Inside a servomotor, loose leads for the brake (24 V) and earth lie round the brake. They must never touch its spinning armature or the shaft behind it. Distances run from the brake's mounting face toward the rotor:

- Brake magnet, fixed: 84 mm diameter to 34. Four screw heads on a 94 mm circle reach 10.
- Armature, turning at 3480 rpm: 84 mm diameter, from 34.3 to 40.3. Its hub ends at 56.3.
- Winding head, fixed: a ring of 83 mm bore and 123 mm outside, begins at 78.5.
- Motor frame: 132 mm bore. The leads, 1.6 to 2.8 mm thick, need a loop in the space left.

The winding makes this room hot, and brake dust is present. The piece must not conduct or disturb the brake's magnet. Its only load is the leads' own spring. 400 motors a year.

A sleeve round the brake separates the leads from everything that turns. Phenolic laminate insulates, isn't magnetic and stands the heat, and it comes as tube, so turning is all it needs.

The sleeve runs from 11 to 77.5 mm: 1 mm clear of the screw heads and 1 mm short of the winding head, so no lead can slip in at either end. It is 90 mm outside, which leaves (132 − 90) / 2 = 21 mm all round for the loop.

The front 20 mm of the bore is 84.2 mm and is glued to the fixed magnet with a 0.1 mm film. Before the armature the bore opens to 86.2, giving it 1.1 mm of air. The wall is 2.9 mm at the seat and 1.9 beyond, enough for light leads.

The part in build123d (millimetres):

```python
"""Lead guard. Its axis is z; the brake's mounting face lies at z = 216.5, and the rotor toward +z."""

from build123d import *

LEAD = 0.8  # lead-in chamfer
GASKET = 0.5
FACE_X = 174
NECK_L = 12
PLATE_L = 18
FLANGE_T = 12
ADAPTER_X = FACE_X + GASKET
SHIELD_X = ADAPTER_X + NECK_L + PLATE_L
BRAKE_D = 84
BRAKE_L = 34
BRAKE_GAP = 0.3
BRAKE_HUB_X = SHIELD_X + FLANGE_T + BRAKE_L + BRAKE_GAP
LEAD_GUARD_D, LEAD_GUARD_X, LEAD_GUARD_GAP = 90, (227.5, 294), 0.2  # from the brake's screws to the winding's head; the gap is its glue's


def turned(profile):
    """The solid of an outline of (radius, z) points, revolved about z."""
    with BuildPart() as part:
        with BuildSketch(Plane.XZ):
            Polygon(*profile, align=None)
        revolve(axis=Axis.Z)
    return part.part


def sleeve_profile(bore, outside, z0, z1, edge=LEAD, lead=LEAD):
    """A ring with its four edges chamfered, as (outside, inside), both rising."""
    r, s = bore / 2, outside / 2
    return [(s - edge, z0), (s, z0 + edge), (s, z1 - edge), (s - edge, z1)], [(r + lead, z0), (r, z0 + lead), (r, z1 - lead), (r + lead, z1)]


def hollow(outside, inside):
    return turned(outside + inside[::-1])


def lead_guard_profile():
    """A sleeve on the brake's magnet, which keeps the leads off the armature and the shaft"""
    (x0, x1), seat, r = LEAD_GUARD_X, (BRAKE_D + LEAD_GUARD_GAP) / 2, LEAD_GUARD_D / 2
    step = BRAKE_HUB_X - 3
    return sleeve_profile(0, 2 * r, x0, x1, 0.4)[0], [(seat + 0.5, x0), (seat, x0 + 0.5), (seat, step), (seat + 1, step + 1), (seat + 1, x1)]


result = hollow(*lead_guard_profile())
```
